Each monitor has two of these, 40,000 a year, as the upright sides of its chassis. Positions are from the tube's axis and the front plane. At the front, M4 nuts wait at x = 248, z = 0 and ±160, on a plane at 206.2 mm depth. At the rear, two panels are screwed on from behind with M4 screws at x = 192, z = ±143 and ±193, bearing at 445 mm.

A tray between the sides is 410 mm wide and has M4 nuts at z = −204, at depths of 235, 321 and 407 mm. Each side also holds an upright board, 200 mm deep and 330 mm high, on M3 screws at depths of 228 and 414 mm, z = 0 and ±158, with at least 6 mm of air behind it. Beyond 258 mm depth the rear cover's inside is at x = 216 and z = ±222. The whole chassis weighs about 6 kg and hangs from its front fixings.

Front and rear fixings face backward, while the board and the tray need an upright wall between them. A Z section gives all three faces in one piece of 1.2 mm galvanised steel, with two bends and no welding.

The web's inner face is at x = 205, against the tray. It is 432 mm high and so very stiff under its half of the 6 kg. About 10 mm remain to the cover, enough for the tray's screw heads. The front flange turns outward to x = 262 and the rear one inward to x = 180.

Six 4.2 mm holes in the web take pressed-in standoffs. These are 8 mm long and flush with the outside, so the board stands 6.8 mm clear of the sheet. The rear flange has four 5.4 mm holes for pressed-in M4 nuts. The tray's screw holes are repeated at the top, where they stay empty, so that the piece can be turned over for the other side and needs only one tool.

The model, in FreeCAD:

```python
"""Chassis side."""

import FreeCAD as App
import Part
from FreeCAD import Vector

SHEET, SHEET_CORNER = 1.2, 3  # thickness and bend radius; corners of the blanks
STAY_REAR_Y = 205
SIDE_SCREWS = [(248, z) for z in (-160, 0, 160)]
SIDE_Y, SIDE_REAR_Y, SIDE_H = STAY_REAR_Y + SHEET, 445, 432
SIDE_XS = (262, 205, 180)  # edge of the front flange, web, edge of the rear flange
TRAY_SCREW_YS, TRAY_SCREW_Z = (235, 321, 407), -204
PANEL_Z = 168
PANEL_SCREWS = [(u, v) for u in (-192, 192) for v in (-25, 25)]
STANDOFF_D = 4.2
CLINCH_D = {3: 4.2, 4: 5.4}
BOARDS = {
    "key": ((30, 272), [(0, v) for v in (-96, 0, 96)]),
    "power": ((270, 190), [(u, v) for u in (-128, 0, 128) for v in (-88, 88)]),
    "audio": ((80, 190), [(u, v) for u in (-33, 33) for v in (-88, 88)]),
    "side": ((330, 200), [(u, v) for u in (-158, 0, 158) for v in (-93, 93)]),
    "neck": ((120, 150), []),
    "controller": ((48, 36), []),
    "control": ((220, 50), [(u, v) for u in (-100, 35, 100) for v in (-18, 18)]),
    "connector": ((290, 78), [(u, v) for u in (-138, -13, 138) for v in (-33, 33)]),
}
BOARDS_Y = 321


def holes(y0, y1, d, places):
    """Round cutters of diameter d from depth y0 to y1."""
    return [
        Part.makeCylinder(d / 2, y1 - y0, Vector(x, y0, z), Vector(0, 1, 0))
        for x, z in places
    ]


def edges_at(shape, middles):
    """The edges of the shape whose middles are at the given points."""
    points = [Vector(*p) for p in middles]
    return [
        e
        for e in shape.Edges
        if any(e.CenterOfMass.distanceToPoint(p) < 0.001 for p in points)
    ]


def zed(xs, y0, y1, height):
    """A Z section whose flanges begin at the depths y0 and y1."""
    front, web, rear = xs
    inner = [(web + SHEET, y0 + SHEET), (web, y1)]
    outer = [(web, y0), (web + SHEET, y1 + SHEET)]
    outline = [
        (front, y0),
        outer[0],
        inner[1],
        (rear, y1),
        (rear, y1 + SHEET),
        outer[1],
        inner[0],
        (front, y0 + SHEET),
    ]
    points = [Vector(x, y, -height / 2) for x, y in outline]
    wire = Part.makePolygon(points + points[:1])
    body = Part.Face(wire).extrude(Vector(0, 0, height))

    body = body.makeFillet(SHEET, edges_at(body, [(x, y, 0) for x, y in inner]))
    body = body.makeFillet(2 * SHEET, edges_at(body, [(x, y, 0) for x, y in outer]))
    corners = [
        (x, y + SHEET / 2, z)
        for x, y in ((front, y0), (rear, y1))
        for z in (-height / 2, height / 2)
    ]
    return body.makeFillet(SHEET_CORNER, edges_at(body, corners))


def panel_screws():
    return [(u, k * PANEL_Z + v) for k in (-1, 1) for u, v in PANEL_SCREWS if u > 0]


def side_standoffs():
    return [(BOARDS_Y + v, u) for u, v in BOARDS["side"][1]]


def tray_screws():
    return [(y, z) for y in TRAY_SCREW_YS for z in (TRAY_SCREW_Z, -TRAY_SCREW_Z)]


web_holes = [
    Part.makeCylinder(r, SHEET, Vector(SIDE_XS[1], y, z), Vector(1, 0, 0))
    for r, places in ((2.25, tray_screws()), (STANDOFF_D / 2, side_standoffs()))
    for y, z in places
]

result = zed(SIDE_XS, SIDE_Y, SIDE_REAR_Y - SHEET, SIDE_H).cut(
    holes(SIDE_Y, SIDE_Y + SHEET, 4.5, SIDE_SCREWS)
    + web_holes
    + holes(SIDE_REAR_Y - SHEET, SIDE_REAR_Y, CLINCH_D[4], panel_screws())
)
Part.show(result)
```
